Design the piece that guides the right half of a robot's sliding bumper. Coordinates: y forward and x right from the robot's centre, z up from the floor.

The bumper slides 4 mm rearward when it hits something. Its lower edge is at z 13.5, with 5 mm bosses on a circle of 169.5 mm radius about (0, 4), at 42°, 52° and 62° from the x axis. The chassis floor lies just inside it, from z 13.8 to 16. The floor has a slot 4.6 wide, centred on x 66, from y 134.9 to 143.5. Your part ties the bumper to this slot, stops it going forward and keeps it from lifting off. Springs push it forward with 1 to 2 N on this side, and a knock on the flank makes it swivel here.

Nothing may be lower than z 10, nor below a line from (y 147, z 3) to (y 173.5, z 19), along which sills pass. 50,000 a year.

The part slides against the chassis for years without grease, so it's acetal, injection moulded.

A curved strip between radii 163 and 173.8 follows the bumper's edge and takes three 2.2 mm screws. From it an arm reaches inward under the chassis floor, with 0.3 mm of clearance, and stops the bumper lifting.

On the arm stands a 4 mm peg, 3 mm high, at (66, 141.5). It touches the slot's front end when the bumper is forward and has 0.6 mm left after the 4 mm travel. A round peg also lets the bumper swivel.

The strip is 2.2 thick, and 3.5 along the arm. The extra thickness stops at y 157.5, where the sill line is at z 9.3. Carried on to the strip's end at y 159.5, its underside at z 10 would lie below the line, at 10.5, and catch.

The model, in CadQuery:

```python
"""Right strip."""

import math
import cadquery as cq

WALL = 2.2
SMALL_CLEAR = 2.5
SMALL_SINK = 4.6
FAR = 250
BODY_R = 175
SKIRT_Z = 13.5
FLOOR_Z = 16
BOTTOM_Z = 10  # floor clearance
BUMPER_Y = 4
STRIP_SCREW_R, STRIP_SCREW_ANGLES = 169.5, (42, 52, 62, 118, 128, 138)
GUIDE_X, GUIDE_Y, GUIDE_D = 66, 141.5, 4  # a push on a flank swings the bumper about one peg
STRIP_FRONT_Y = 159.5


def polar(r, angle, x=0, y=0):
    return x + r * math.cos(math.radians(angle)), y + r * math.sin(math.radians(angle))


STRIP_SCREWS = [polar(STRIP_SCREW_R, a, 0, BUMPER_Y) for a in STRIP_SCREW_ANGLES]

under, screws = SKIRT_Z - WALL, [p for p in STRIP_SCREWS if p[0] > 0]
height = SKIRT_Z - BOTTOM_Z
front_x = (STRIP_FRONT_Y - BUMPER_Y) / math.tan(math.radians(66))

sector = (
    cq.Workplane("XY", origin=(0, 0, BOTTOM_Z))
    .polyline([(0, BUMPER_Y), polar(FAR, 38, 0, BUMPER_Y), (FAR, STRIP_FRONT_Y), (front_x, STRIP_FRONT_Y)])
    .close()
    .extrude(height)
)
arm = (
    cq.Workplane("XY", origin=(GUIDE_X - 4, GUIDE_Y - 4, BOTTOM_Z))
    .box(82 - (GUIDE_X - 4), 156.5 - (GUIDE_Y - 4), height, centered=False)
    .edges("|Z")
    .fillet(3)
)
strip = (
    cq.Workplane("XY", origin=(0, BUMPER_Y, BOTTOM_Z))
    .circle(BODY_R - 1.2)
    .circle(STRIP_SCREW_R - 6.5)
    .extrude(height)
    .intersect(sector)
    .union(arm)
)

# thicker along the arm, behind the sill line
strip = strip.cut(
    cq.Workplane("XY", origin=(94, 0, BOTTOM_Z)).box(FAR, FAR, under - BOTTOM_Z, centered=False)
).cut(
    cq.Workplane("XY", origin=(0, STRIP_FRONT_Y - 2, BOTTOM_Z)).box(FAR, FAR, under - BOTTOM_Z, centered=False)
)

peg = (
    cq.Workplane("XY", origin=(GUIDE_X, GUIDE_Y, SKIRT_Z))
    .circle(GUIDE_D / 2)
    .extrude(FLOOR_Z + 0.5 - SKIRT_Z)
)
strip = strip.union(peg)

sinks = (
    cq.Workplane("XY", origin=(0, 0, BOTTOM_Z))
    .pushPoints(screws)
    .circle(SMALL_SINK / 2)
    .extrude(under + 1 - BOTTOM_Z)
)
clearances = (
    cq.Workplane("XY", origin=(0, 0, under))
    .pushPoints(screws)
    .circle(SMALL_CLEAR / 2)
    .extrude(SKIRT_Z - under)
)

result = strip.cut(sinks).cut(clearances)
```
